A welding head moves up and down on two guide rods and a screw, which stand in front of a back plate. A bar at each end ties rods and screw to the plate; the same bar is used at both ends.

Datum: the screw's axis.
- Back plate: its face is 12 mm behind the datum, 72 mm wide. It has holes for two M5 screws, 13 mm to each side and 6 mm from the plate's end.
- Guide rods: 11.95 mm diameter, 24 mm to each side, which must not turn or slip.
- Screw bush: 13 mm body, with a flange 16 mm across and 1.5 mm thick. The bush is 12 mm long. The flange faces the head and must not stand proud, as the head travels right up to the bar.
- Loads: 250 N along the screw on the flange, and 210 N pulling the bar off the plate.
- Number: 600 a year.

Everything lies in one row, so a plain bar will do: 72 x 24 x 12 mm, milled from flat steel and blackened. Its thickness matches the bush, and its 24 mm depth puts the row in the middle.

The screw bush sits in a 13 mm bore, with a recess 16.5 mm wide and 1.5 mm deep that sinks its flange flush. The solid steel under that flange carries the head's 250 N.

Two M5 threads enter from the back. At 13 mm from the centre they pass between bush and rod, with 4 mm of steel on one side and 2.5 mm on the other. The 210 N puts about 105 N of pull on each. The 250 N on the flange acts 12 mm in front of the plate and tips the bar about its edge, 6 mm from the screws: 250 x 12 / 6 = 500 N, or 250 N more on each. Even both together, 355 N, are little for an M5 screw of class 8.8, which bears about 8 kN.

The rods go right through reamed holes. A cross hole from each end of the bar takes an M5 set screw that locks the rod, so the rods need no threads or shoulders. The two front corners are rounded by 4 mm; the back ones stay square against the plate.

The model, in build123d:

```python
"""End bar. +z is toward the head; the flange of the screw's bush lies flush there, and carries the head."""

import math
from build123d import *

X, Y, Z = Vector(1, 0, 0), Vector(0, 1, 0), Vector(0, 0, 1)
CUT = Mode.SUBTRACT
SIDES = (-1, 1)
PITCH = {3: 0.5, 4: 0.7, 5: 0.8, 6: 1, 8: 1.25, 10: 1.5, 12: 1.75, 14: 2, 16: 2}  # ISO 261 coarse
BACK_W = 72
BAR_T, BAR_DEPTH, BAR_SCREW_Y = 12, 24, 13
LIFT_ROD_Y = 24
LIFT_ROD_D = 12
LIFT_BUSH = (13, 16, 1.5)


def tan(angle):
    return math.tan(math.radians(angle))


def at(point, z=Z, x=None):
    """A place: origin at point, own z along z."""
    z = Vector(z)
    return Location(Plane(point, x_dir=x or (Y if abs(z.normalized().X) > 0.9 else X - z.normalized() * z.normalized().X), z_dir=z))


def rounded(points, radii, closed=False):
    """Lines through the points, with an arc of the given radius at each corner."""
    points, edges, ends = [Vector(p) for p in points], [], []
    for k, (p, r) in enumerate(zip(points, radii)):
        if not r:
            ends.append((p, p))
            continue
        u, v = (points[k - 1] - p).normalized(), (points[(k + 1) % len(points)] - p).normalized()
        half = math.acos(u.dot(v)) / 2
        ends.append((p + u * r / math.tan(half), p + v * r / math.tan(half)))
        edges.append(Edge.make_three_point_arc(ends[-1][0], p + (u + v).normalized() * (r / math.sin(half) - r), ends[-1][1]))
    edges += [Edge.make_line(a[1], b[0]) for a, b in zip(ends, ends[1:] + ends[: int(closed)]) if (a[1] - b[0]).length > 1e-6]
    return Wire(edges)


def outline(*corners):
    """A sketch through corners (x, y) or (x, y, radius)."""
    if sum(a[0] * b[1] - b[0] * a[1] for a, b in zip(corners, corners[1:] + corners[:1])) < 0:
        corners = corners[::-1]
    face = Face(rounded([c[:2] for c in corners], [c[2] if len(c) > 2 else 0 for c in corners], True))
    return face if face.normal_at().Z > 0 else -face


def slab(sketch, axis, start, end, mode=Mode.ADD):
    """Extrudes a sketch along x (drawn in y, z), y (drawn in x, z) or z (drawn in x, y)."""
    plane, way = {"x": (Plane.YZ, X), "y": (Plane.XZ, Y), "z": (Plane.XY, Z)}[axis]
    extrude([f.moved(Location(way * start) * plane.location) for f in sketch.faces()], amount=end - start, dir=way, mode=mode)


def turned(*corners, edge=0.5, place=Location(), mode=Mode.ADD):
    """Revolves corners (diameter, z) about z. Square outside corners get a lead-in chamfer; a third number is a corner's radius."""
    points = [Vector(c[0] / 2, c[1]) for c in corners]
    way, broken = math.copysign(1, sum(a.cross(b).Z for a, b in zip(points, points[1:] + points[:1]))), []
    for k, (p, c) in enumerate(zip(points, corners)):
        u, v = points[k - 1] - p, points[(k + 1) % len(points)] - p
        size = min(edge, math.floor(min(u.length, v.length) * 4 + 1e-6) / 10)
        if len(c) == 2 and p.X and size and abs(u.dot(v)) < 1e-6 and v.cross(u).Z * way > 0:
            broken += [tuple(p + w.normalized() * size)[:2] for w in (u, v)]
        else:
            broken.append((p.X, p.Y, *c[2:]))
    revolve(outline(*broken).moved(place * Plane.XZ.location), Axis(place), mode=mode)


def ring(outer, bore, start, end, **how):
    turned((bore, start), (outer, start), (outer, end), (bore, end), **how)


def hole(d, start, way, depth):
    ring(d, 0, 0, depth, edge=0, place=at(start, way), mode=CUT)


def seat(d, start, way, depth):
    """A reamed or bored hole with a lead-in."""
    turned((0, 0), (d + 0.8, 0), (d, 0.4), (d, depth), (0, depth), edge=0, place=at(start, way), mode=CUT)


def blind(d, start, way, depth):
    turned((0, 0), (d, 0), (d, depth), (0, depth + d / 2 / tan(59)), edge=0, place=at(start, way), mode=CUT)


def tapped(d, start, way, depth, pitch=None):
    """A blind thread over its tap drill."""
    pitch = pitch or PITCH[d]
    hole(d, start, way, depth)
    blind(round(d - pitch + 0.01, 1), start, way, depth + 2 * pitch)


half, (body, flange, t) = BAR_DEPTH / 2, LIFT_BUSH
with BuildPart() as p:
    slab(outline((half, -BACK_W / 2), (half, BACK_W / 2), (-half, BACK_W / 2, 4), (-half, -BACK_W / 2, 4)), "z", -BAR_T / 2, BAR_T / 2)
    hole(flange + 0.5, (0, 0, BAR_T / 2), -Z, t)
    seat(body, (0, 0, BAR_T / 2 - t), -Z, BAR_T)
    for s in SIDES:
        seat(LIFT_ROD_D, (0, s * LIFT_ROD_Y, BAR_T / 2), -Z, BAR_T)
        tapped(5, (half, s * BAR_SCREW_Y, 0), -X, 10)
        hole(5, (0, s * LIFT_ROD_Y, 0), Y * s, 14)

result = p.part
```
